The hand lever of a manual tube bender has two parallel side plates with a handle block between them. Design one plate that serves for both sides.

- Datum: the lever's pivot, with x along the handle.
- Bronze bushes are pressed in at the pivot and at three link positions: (35, 6), (64, 25) and (93, 44) mm. They give the machine its three speeds. Each is 24 mm outside and 12 mm long; some have 30 mm flanges.
- The handle block covers 82 x 65 mm, centred at (203, 29). It takes four M10 bolts on a 60 x 44 mm pattern.
- The link pulls with up to 7.9 kN at the nearest position. It lies 53 mm up the 77 mm between the plates' mid-planes, so the upper plate takes 5.4 kN.
- The hand pushes with up to 500 N, 1,045 mm from the pivot.
- The workshop is dry, and the bushes are greased by hand.
- 1,000 plates a year.

Every feature goes straight through, so one flat shape works above and below, and a laser can cut it without tooling. The material is 12 mm S355, which supports the bushes over their full length. The four 24 mm bush seats are reamed after cutting, because a laser-cut hole is not accurate enough for a press fit.

The eye round the pivot has a 19 mm radius, which leaves 7 mm of steel beside the bush. With 5.4 kN on it, the stress there is 5,400 / (2 x 7 x 12) = 32 N/mm². Between neighbouring bush seats at least 10.5 mm remains, and the 30 mm flanges do not touch.

From the 38 mm wide eye the outline spreads to the 65 mm width of the handle block, so the block is backed over its whole face. Large radii of 40 and 60 mm blend the two widths. The bolt holes are 11 mm, for M10 with clearance.

CAD program (OpenSCAD, mm):

```openscad
// Lever plate.

$fn = 96;

PLATE = 12;
CLEAR_M10 = 11;
SPEED_HOLES = [for (i = [0:2]) [35 + 29 * i, 6 + 19 * i]];  // for the slow, middle and fast speeds
LEVER_EYE = 19;
LEVER_BACK = 76;
LEVER_KNEE = 84;
BLOCK = [82, 65, 65];
BLOCK_AT = [203, 29];
BLOCK_BOLTS = [60, 44];
BUSH_D = 24;

end = BLOCK_AT[0] + BLOCK[0] / 2;
back = BLOCK_AT[1] - BLOCK[1] / 2;
front = BLOCK_AT[1] + BLOCK[1] / 2;

function polar(r, angle) = [r * cos(angle), r * sin(angle)];
function unit(v) = v / norm(v);

// Points of the arc of radius r that rounds corner p between its neighbours a and b.
function corner_arc(a, p, b, r, steps = 24) =
    let (
        u = unit(a - p),
        v = unit(b - p),
        half = acos(u * v) / 2,
        centre = p + unit(u + v) * r / sin(half),
        start = p + u * r / tan(half) - centre,
        from = atan2(start[1], start[0]),
        sweep = sign(cross(p - a, b - p)) * (180 - 2 * half)
    )
    [for (i = [0:steps]) centre + polar(r, from + sweep * i / steps)];

// An outline through corners [x, y, radius].
module rounded(corners) {
    n = len(corners);
    xy = [for (c = corners) [c[0], c[1]]];
    polygon([
        for (i = [0:n - 1])
            each corners[i][2] > 0
                ? corner_arc(xy[(i + n - 1) % n], xy[i], xy[(i + 1) % n], corners[i][2])
                : [xy[i]]
    ]);
}

module holes(d, places) {
    for (place = places)
        translate(place) circle(d = d);
}

module plate() {
    eye_top = polar(LEVER_EYE, 115);
    linear_extrude(height = PLATE)
        difference() {
            union() {
                rounded([
                    [0, -LEVER_EYE, 0],
                    [2 * LEVER_EYE, -LEVER_EYE, 40],
                    [LEVER_BACK, back, 60],
                    [end, back, 3],
                    [end, front, 3],
                    [LEVER_KNEE, front, 40],
                    [eye_top[0], eye_top[1], 0]
                ]);
                circle(r = LEVER_EYE);
            }
            holes(BUSH_D, concat([[0, 0]], SPEED_HOLES));
            holes(CLEAR_M10, [
                for (x = [-1, 1], y = [-1, 1])
                    BLOCK_AT + [x * BLOCK_BOLTS[0], y * BLOCK_BOLTS[1]] / 2
            ]);
        }
}

plate();
```
